Job: keep legs and branches off the spreading disc without catching granules, which leave forwards and sideways.

Datum is the disc's axis and top face, x forward. The vanes sweep a radius of 242 and stand 42 high. Behind the disc are two upright tubes, 48 in diameter, at x -300, y ±265. A sheet shield wraps them; its side wings have their inner faces at y ±289 and run forward to x -160. The uprights extend well above and below the vanes, and the wings stand from 2 to 272 above the datum. They are the only things to fix to. No support may stand ahead of the wings.

Allow for a person leaning on the front with 500 N. Keep the whole within y ±300 and x 500. It is hosed down and meets fertilizer dust daily. We build 300 machines a year, with one each.

With no support in front, the rail is a U that reaches forward from the shield's wings. It is one length of 25 × 2.5 mm S235 tube with two bends of 50 mm radius, powder coated after welding. With open ends, hose water and fertilizer dust get in, where the powder doesn't reach, and rust the legs from inside. So each end has a disc of 3 mm steel, 19.5 mm across, set 2 mm into the bore and welded all round before the rail goes to the shield. At that depth its weld stays clear of the upright, which the end of the leg touches.

The legs lie against the inner faces of the wings, which gives 116 mm of length to weld along on each side. That sets the outer width at 578 mm, 47 mm outside the vane tips on each side. The front bar's outside is at x 462.

From the wings to the front bar is 610 mm. Leaning on its middle with 500 N puts 250 N on each leg, so 152 N·m on a section of 906 mm³: 168 MPa, inside S235's 235. Leaning on one corner loads that leg harder and may bend it; this is to be tested.

The rail lies flat in one plane, so it can be welded at a height above the vanes where granules pass under it. The limit of the shape is that it guards at one height only.

The part in FreeCAD (millimetres):

```python
"""Guard rail, x forward and z up. The origin is midway between the ends of the legs, at the height of the tube's centre: 276 behind the disc's axis and 102 above its top face.

The constants are in the machine's frame, where the disc's axis is at x 25 and its top face at z 533. Those of the hopper only serve to place the uprights, which are the tubes of its cradle."""

import FreeCAD as App
import Part
from FreeCAD import Vector
from math import atan, cos, sin

HOPPER_W, HOPPER_T = 760, 2
KNEE_Z = 1290
FLOOR_Z = 640
THROAT = 216
IN_W, TAPER = HOPPER_W / 2 - HOPPER_T, KNEE_Z - FLOOR_Z
SIDE_LEAN = atan((IN_W - THROAT / 2) / TAPER)
CRADLE_D = 48
CRADLE_X = -275
CRADLE_Z = 950
GUARD_D = 25
GUARD_WALL = 2.5
GUARD_REAR = CRADLE_X + CRADLE_D / 2
GUARD_FRONT = 475
GUARD_R = 50
GUARD_CAP_T, GUARD_CAP_IN = 3, 2  # discs that shut the ends: thickness, and depth in the bore


def bent_tube(path, start, d, wall):
    """A tube along a path that sets out from start along x."""
    outer, bore = (
        path.makePipeShell([Part.Wire(Part.makeCircle(r, start, Vector(1, 0, 0)))], True, False)
        for r in (d / 2, d / 2 - wall)
    )
    return outer.cut(bore)


def up_the_wall(z):
    """How far up the side wall a cradle tube at that height touches."""
    return (z - FLOOR_Z + (HOPPER_T + CRADLE_D / 2) * sin(SIDE_LEAN)) / cos(SIDE_LEAN)


def on_the_wall(z):
    """The y of the centre, at that height, of a tube that lies against the side wall."""
    return THROAT / 2 + up_the_wall(z) * sin(SIDE_LEAN) + (HOPPER_T + CRADLE_D / 2) * cos(SIDE_LEAN)


CRADLE_Y = on_the_wall(CRADLE_Z)
SHIELD_Y = CRADLE_Y + CRADLE_D / 2
y, reach = SHIELD_Y - GUARD_D / 2, GUARD_FRONT - GUARD_REAR


def guard_path():
    bend_x, bend_y = reach - GUARD_R, y - GUARD_R
    up = Vector(0, 0, 1)
    return Part.Wire([
        Part.makeLine(Vector(0, -y, 0), Vector(bend_x, -y, 0)),
        Part.makeCircle(GUARD_R, Vector(bend_x, -bend_y, 0), up, 270, 360),
        Part.makeLine(Vector(reach, -bend_y, 0), Vector(reach, bend_y, 0)),
        Part.makeCircle(GUARD_R, Vector(bend_x, bend_y, 0), up, 0, 90),
        Part.makeLine(Vector(bend_x, y, 0), Vector(0, y, 0)),
    ])


rail = bent_tube(guard_path(), Vector(0, -y, 0), GUARD_D, GUARD_WALL)
caps = [
    # cut 19.5 across; drawn into the wall, as one with its weld
    Part.makeCylinder((GUARD_D - GUARD_WALL) / 2, GUARD_CAP_T, Vector(GUARD_CAP_IN, end_y, 0), Vector(1, 0, 0))
    for end_y in (-y, y)
]

result = rail.multiFuse(caps).removeSplitter()
Part.show(result)
```
